Outer shell of a trailer adapter, 200,000 a year. Datum: axis and front mouth; depths run back, angles anticlockwise from the right, seen from the front.

- Vehicle: three 4 mm lugs, 120° apart, tips on a 37.6 mm circle in a 41 mm bore. A clockwise quarter turn draws the shell in 7 to 8 mm; one lug ends on top, 31.4 deep.
- Core, turning inside: rim 36.2 mm across, 21.5 to 26.6 deep; shroud 33.9 mm, growing to 34.2 at its flange, 43.2 deep. Locked, a rim recess (radius 16.75) spans 107° to 209°, and a second one (radius 17.3) −78.5° to 21.5°. Unplugged, a sprung bump (radius 18.1) rests at −77°.
- Lid: 3 × 24 mm pin, 3.6 deep, 27.8 up; lugs 15.7 over. Its spring's 1 mm foot ends 4.1 deep, 19.6 up, 5.2 left.
- Disc: underside centred 8 deep, 38.1 up, front tilted up 13°. Turning must lift the vehicle's lid on to it.

Torque 3.5 Nm; road spray.

Lugs, core and hinge fix the skeleton; one moulding in PA6-GF30 joins them. The tool opens along the axis and four jaws form the barrel.

The barrel is 40.8 mm across, with groove floors at 37.4 mm, just clear of the lug tips. Groove flanks lean by up to about 30° so that the jaws can draw, but the rear flank is nearly square at the seat, where it holds the plug.

Inside, a shoulder 26.8 mm deep stops the core's rim. A 12° lug in the 102° recess leaves 90° of turn; 3.5 Nm puts 200 N on it. A rib with its tip at radius 17.45 overlaps the core's bump by 0.65 mm, and its 35° flanks let the bump cam over.

The pedestal under the disc is cored from the front to 1.6 mm walls. Two cheeks, 3.9 mm thick, grip the pin, and a 1.7 mm pit hooks the spring's foot. A curved wing on the leading side reaches 26 mm to the right of the axis and lifts the vehicle's lid during the turn.

The part in CadQuery (millimetres):

```python
"""Housing."""

from math import cos, radians, sin, tan

import cadquery as cq

DRAFT = 0.6
BORE_R = 18.25  # ISO 1724 socket, at its floor; the draft widens it toward the mouth
LIP_R, FRONT_X = 19.75, -2.5
TUBE_R = 20.35
COLLAR_R, COLLAR_X, COLLAR_BACK_X = 22, -23, -27.4
STEP_R, BARREL_X = 21.4, -28.7
BARREL_R, GROOVE_R, REAR_X = 20.4, 18.7, -43  # ISO 11446 bayonet
GROOVES = 3
RAMP = [(8, -51, -43.2, 3, 13), (24, -46, -38.1, 6, 23), (40, -41.6, -34.6, 17, 27), (56, -38.9, -32.4, 17, 29),
        (72, -37.1, -31, 11, 22), (88, -35.4, -29.9, 12, 16), (104, -34.1, -29.2, 6, 7), (120, -33.7, -29.1, 2, 2)]
LUG_SEAT_R, MOUTH_W, MOUTH_X, MOUTH_SLOPE = 2.4, 6.2, -41, 31  # the lug enters by the mouth and comes to rest in the seat
NECK_R, SHOULDER_X = 17.1, -26.8  # the core's bearing
STOP_AT, STOP_ARC, STOP_R = 113, 12, 16.9  # lug that ends the quarter turn
DETENT_AT, DETENT_TIP_R = -73.5, 17.45  # rib that the core's finger rests against
TOOTH_H, TOOTH_FLANK, TOOTH_R = 1, 35, 0.3  # the rib, and the bump on the finger
TWIST = 90
PEDESTAL_R, PEDESTAL_X, PEDESTAL_BACK, PEDESTAL_WALL = 17.6, -6, 17.1, 1.6
FLARE_Z, SLANT_Z, SLANT = 27.5, 30.7, 30
CHEEK_IN, CHEEK_OUT, CHEEK_R = 8.1, 12, 3.7
HINGE_X, HINGE_Z = -3.6, 27.8
WINDOW_R, WINDOW_Z, SPOT_D, SPOT_DEPTH = 2.8, 28, 4.6, 0.6
WING_R, WING_CENTRE, WING_WALL = 42, (-15.7, 13.5), 1.4
WING_BACK_X, WING_END_Z = -13, -3.5
BRACE_R, BRACE_CENTRE = 36, (-11, -3)
EYE_AT, EYE_OUT, EYE_D, EYE_HOLE = -51, 23.5, 4.2, 2
DISC_T = 3.2
DISC_TILT = 13
DISC_X, DISC_Z = -8.7, 41.2
OPEN = 102.5
PIN_D = 3
PIN_L = 24
WIRE_D, COIL_R, COIL_PITCH, COILS = 1, 4, 1.02, 10
FOOT_L, FOOT_LEAN, KNEE_R, SHIN_L, SHIN_RISE = 2.4, 15, 1.5, 0.6, 10
PIT_D, PIT_RIB_W, PIT_RIB_Z = 1.7, 3.6, 21  # a pit in a rib on the tube hooks the spring's foot
FLOOR_X = -21.5


def lean(length):
    """What a drafted wall gains over this length."""
    return abs(length) * tan(radians(DRAFT))


def polar(r, angle):
    return r * cos(radians(angle)), r * sin(radians(angle))


def heading(angle):
    """Direction square to the hinge, at this angle above the axis."""
    return cq.Vector(cos(radians(angle)), 0, sin(radians(angle)))


def crosswise(x, angle):
    """Plane square to the axis, whose own x direction points outward at this angle."""
    return cq.Plane((x, 0, 0), (0, *polar(1, angle)), (1, 0, 0))


def drafted(sketch, from_x, to_x):
    """Prism of a sketch as seen from the front, which narrows by the draft between two places along the axis."""
    prism = cq.Workplane("YZ").placeSketch(sketch).extrude(abs(to_x - from_x), taper=DRAFT)
    if to_x < from_x:
        prism = prism.mirror("YZ")
    return prism.translate((from_x, 0, 0))


def polygon(points):
    """Closed outline through these points."""
    return cq.Wire.makePolygon([cq.Vector(*p) for p in points], close=True)


def corner(point):
    """Selects the sketch's corner at this point."""
    return cq.NearestToPointSelector((*point, 0))


def tooth(tip_r):
    """Detent tooth with straight flanks and a round tip; it points inward."""
    point = TOOTH_R / cos(radians(TOOTH_FLANK)) - TOOTH_R
    half, apex, base = (TOOTH_H + point) / tan(radians(TOOTH_FLANK)), (tip_r - point, 0), tip_r + TOOTH_H
    vee = cq.Sketch().face(polygon([apex, (base, -half), (base, half)]))
    return vee.vertices(corner(apex)).fillet(TOOTH_R).reset()


UNDERSIDE = cq.Plane((0, 0, 0), (1, 0, 0), (0, 1, 0))  # along the axis, radius downward
DISC = cq.Plane((DISC_X, 0, DISC_Z), heading(DISC_TILT), heading(90 + DISC_TILT))
HINGE = cq.Vector(HINGE_X, 0, HINGE_Z)
COIL_ANGLE = 360 * COILS + OPEN - SHIN_RISE
COIL_L = COIL_PITCH * COIL_ANGLE / 360

COIL_START = HINGE + heading(SHIN_RISE - 90) * COIL_R - cq.Vector(0, COIL_L / 2, 0)
KNEE_END = COIL_START - heading(SHIN_RISE) * SHIN_L
KNEE_CENTRE = KNEE_END + heading(SHIN_RISE - 90) * KNEE_R
KNEE_START = KNEE_CENTRE - heading(FOOT_LEAN) * KNEE_R
FOOT_WAY = heading(90 + FOOT_LEAN)
FOOT_TIP = KNEE_START - FOOT_WAY * FOOT_L
PIT = FOOT_TIP + heading(FOOT_LEAN) * (WIRE_D / 2) - cq.Vector(PIT_D / 2, 0, WIRE_D / 2)  # the foot bears on its front wall


def pedestal_round(inset):
    """The pedestal's round back: upright, then square to the tilted disc."""
    sections = []
    for z in (0, FLARE_Z, DISC_Z):
        flare = max(z - FLARE_Z, 0) * tan(radians(DISC_TILT))
        sections.append(cq.Wire.makeEllipse(PEDESTAL_BACK + flare - inset, PEDESTAL_R + 0.1 - inset,
                                            cq.Vector(PEDESTAL_X, 0, z), cq.Vector(0, 0, 1), cq.Vector(1, 0, 0)))
    return cq.Workplane(obj=cq.Solid.makeLoft(sections, True))


def bayonet_groove():
    """One ramp, from its mouth to the lug's seat a quarter turn on."""
    low, high = GROOVE_R - 0.5, BARREL_R + 0.3

    def flank(x, slope):
        return [(x + (BARREL_R - r) * tan(radians(slope)), r) for r in (low, high)]

    sections = []
    for angle, rear, front, rear_slope, front_slope in RAMP:
        profile = [*flank(rear, rear_slope)[::-1], *flank(front, -front_slope)]
        sections.append(polygon([(x, *polar(r, angle + 90)) for x, r in profile]))
    seat = cq.Solid.makeCone(*[r for r, _ in flank(LUG_SEAT_R, -rear_slope)], high - low,
                             cq.Vector((rear + front) / 2, *polar(low, angle + 90)), cq.Vector(0, *polar(1, angle + 90)))
    mouth = (
        cq.Workplane(crosswise(MOUTH_X, angle - TWIST))
        .polyline([*flank(-MOUTH_W / 2, MOUTH_SLOPE)[::-1], *flank(MOUTH_W / 2, -MOUTH_SLOPE)]).close()
        .extrude(REAR_X - MOUTH_X - 1)
    )
    return (
        cq.Workplane(obj=cq.Solid.makeLoft(sections))
        .union(cq.Workplane(obj=seat))
        .union(mouth)
        .cut(cq.Workplane("YZ").circle(GROOVE_R).extrude(2 * REAR_X))
    )


def pedestal():
    """Pedestal with the hinge cheeks, wing and eye. The wing lifts the vehicle's lid on to the disc as the adapter is turned."""
    # What bounds them behind: the saddle, the round back and the wing's flat back
    outline = (
        cq.Workplane(UNDERSIDE)
        .polyline([(COLLAR_X, 0), (PEDESTAL_X, 0), (PEDESTAL_X, COLLAR_R + lean(PEDESTAL_X - COLLAR_X)), (COLLAR_X, COLLAR_R)])
        .close()
        .revolve(360, (0, 0, 0), (1, 0, 0))
        .union(pedestal_round(0))
        .union(cq.Workplane("XY", origin=(PEDESTAL_X - 0.5, 0, 0)).box(20, 100, 100, centered=(False, True, True)))
        .union(cq.Workplane("XY", origin=(WING_BACK_X, 0, 0)).box(20, 50, 100, centered=(False, False, True)))
    )

    # Pockets either side of the hinge cheeks
    width = PEDESTAL_R - PEDESTAL_WALL - CHEEK_OUT
    gaps = (
        cq.Sketch()
        .push([(0, DISC_Z)]).rect(2 * CHEEK_IN, 2 * DISC_Z).reset()
        .push([(side * (CHEEK_OUT + width / 2), DISC_Z) for side in (-1, 1)]).rect(width, 2 * DISC_Z).reset()
    )
    rib = cq.Sketch().push([(PIT.y, 0.75 * PIT_RIB_Z)]).rect(PIT_RIB_W, PIT_RIB_Z / 2).reset()
    inside = pedestal_round(PEDESTAL_WALL).union(
        cq.Workplane("XY", origin=(PEDESTAL_X, 0, 0)).box(20, 100, 100, centered=(False, True, True))
    )
    pockets = (
        drafted(gaps, HINGE_X + CHEEK_R + 0.1, BARREL_X)
        .intersect(inside)
        .cut(drafted(rib, BARREL_X, FRONT_X))
    )

    # Wing, pedestal and eye, which narrow to their nominal size at the front
    grow = lean(COLLAR_BACK_X - FRONT_X)
    face = (
        cq.Sketch()
        .push([WING_CENTRE]).circle(WING_R + grow).reset()
        .push([(WING_R / 2 - grow, (DISC_Z + WING_END_Z) / 2)])
        .rect(WING_R, DISC_Z - WING_END_Z + 2 * grow, mode="i").reset()
        .vertices(corner((PEDESTAL_R, WING_END_Z))).fillet(0.6 + grow).reset()
        .push([(0, DISC_Z / 2)]).rect(2 * (PEDESTAL_R + grow), DISC_Z + 2 * grow).reset()
        .clean()
    )
    eye_d = EYE_D + 2 * grow
    eye = (
        cq.Workplane(crosswise(COLLAR_BACK_X, EYE_AT))
        .center(EYE_OUT - 3, 0)
        .slot2D(6 + eye_d, eye_d)
        .extrude(FRONT_X - COLLAR_BACK_X, taper=DRAFT)
    )
    slant = cq.Plane((FRONT_X, 0, SLANT_Z), heading(SLANT - 90), heading(SLANT))
    block = (
        drafted(face, COLLAR_BACK_X, FRONT_X)
        .union(eye)
        .faces(">X").edges().fillet(0.4)
        .intersect(outline)
        .cut(cq.Workplane(DISC).workplane(offset=-DISC_T).rect(200, 200).extrude(100))
        .cut(cq.Workplane(slant).rect(200, 200).extrude(100))
    )

    # Hinge cheeks, and the windows that the pin goes in by
    cheeks = (
        cq.Workplane("XZ", origin=(HINGE_X - 1, 0, HINGE_Z))
        .slot2D(2 + 2 * CHEEK_R, 2 * CHEEK_R)
        .extrude(CHEEK_OUT + 1, both=True)
    )
    block = block.union(cheeks).cut(pockets)
    for side in (-1, 1):
        block = block.cut(
            cq.Workplane("XZ", origin=(HINGE_X + WINDOW_R, side * (PEDESTAL_R - 1), WINDOW_Z))
            .slot2D(4 * WINDOW_R, 2 * WINDOW_R)
            .extrude(2, both=True)
        )
    block = (
        block.copyWorkplane(cq.Workplane("XZ", origin=(HINGE_X, -PEDESTAL_R, HINGE_Z)))
        .cboreHole(PIN_D, SPOT_D, PEDESTAL_R - CHEEK_OUT + SPOT_DEPTH, PEDESTAL_R - CHEEK_OUT + PIN_L + 1)
    )

    # Hollows of the wing, either side of its brace, and the eye's hole
    above = (
        cq.Sketch()
        .push([WING_CENTRE]).circle(WING_R - WING_WALL).reset()
        .push([BRACE_CENTRE]).circle(BRACE_R + WING_WALL / 2, mode="s").reset()
    )
    below = (
        cq.Sketch()
        .push([WING_CENTRE]).circle(WING_R - WING_WALL).reset()
        .push([BRACE_CENTRE]).circle(BRACE_R - WING_WALL / 2, mode="i").reset()
        .circle(TUBE_R + 0.1, mode="s")
    )
    for hollow in (above, below):
        hollow = (
            hollow
            .push([(PEDESTAL_R + WING_R / 2, WING_END_Z + PEDESTAL_WALL + WING_R / 2)])
            .rect(WING_R, WING_R, mode="i").reset()
            .clean()
            .vertices().fillet(0.6).reset()
        )
        block = block.cut(drafted(hollow, FRONT_X, WING_BACK_X + PEDESTAL_WALL))
    holes = (
        cq.Sketch()
        .circle(BORE_R + 0.7)
        .push([polar(EYE_OUT, EYE_AT)]).circle(EYE_HOLE / 2).reset()
    )
    return block.cut(drafted(holes, FRONT_X, BARREL_X))


# Socket tube, collar and barrel
mouth, root = (0, BORE_R + lean(FLOOR_X)), (COLLAR_X, TUBE_R + lean(COLLAR_X - FRONT_X))
wall = cq.Sketch().face(polygon([
    mouth, (0, LIP_R), (FRONT_X, LIP_R + lean(FRONT_X)), (FRONT_X, TUBE_R), root, (COLLAR_X, COLLAR_R),
    (COLLAR_BACK_X, COLLAR_R - lean(COLLAR_BACK_X - COLLAR_X)), (COLLAR_BACK_X, STEP_R),
    (BARREL_X, STEP_R - lean(BARREL_X - COLLAR_BACK_X)), (BARREL_X, BARREL_R), (REAR_X, BARREL_R),
    (REAR_X, NECK_R + lean(REAR_X - SHOULDER_X)), (SHOULDER_X, NECK_R), (SHOULDER_X, BORE_R - lean(SHOULDER_X - FLOOR_X)),
]))
for point, radius in ((root, 0.8), (mouth, 0.3), ((0, LIP_R), 0.3), ((REAR_X, BARREL_R), 0.3), ((REAR_X, NECK_R), 0.2)):
    wall = wall.vertices(corner(point)).fillet(radius).reset()
wall = wall.vertices(corner((FRONT_X, TUBE_R))).chamfer(0.3).reset()
housing = pedestal().union(cq.Workplane(UNDERSIDE).placeSketch(wall).revolve(360, (0, 0, 0), (1, 0, 0)))

groove = bayonet_groove()
for i in range(GROOVES):
    housing = housing.cut(groove.rotate((0, 0, 0), (1, 0, 0), 360 * i / GROOVES))

# Stop lug and detent rib on the shoulder
length = FLOOR_X - 0.5 - SHOULDER_X
fan = polygon([(0, 0), polar(1.2 * BORE_R, STOP_AT - STOP_ARC / 2), polar(1.2 * BORE_R, STOP_AT + STOP_ARC / 2)])
stop = cq.Sketch().circle(LIP_R).circle(STOP_R, mode="s").face(fan, mode="i")
housing = (
    housing
    .union(cq.Workplane("YZ", origin=(SHOULDER_X, 0, 0)).placeSketch(stop).extrude(length, taper=DRAFT))
    .union(cq.Workplane(crosswise(SHOULDER_X, DETENT_AT)).placeSketch(tooth(DETENT_TIP_R)).extrude(length, taper=DRAFT))
)

# Pit for the spring's foot
housing = housing.cut(cq.Workplane("XY", origin=PIT.toTuple()).circle(PIT_D / 2).extrude(FOOT_L))

result = housing
```
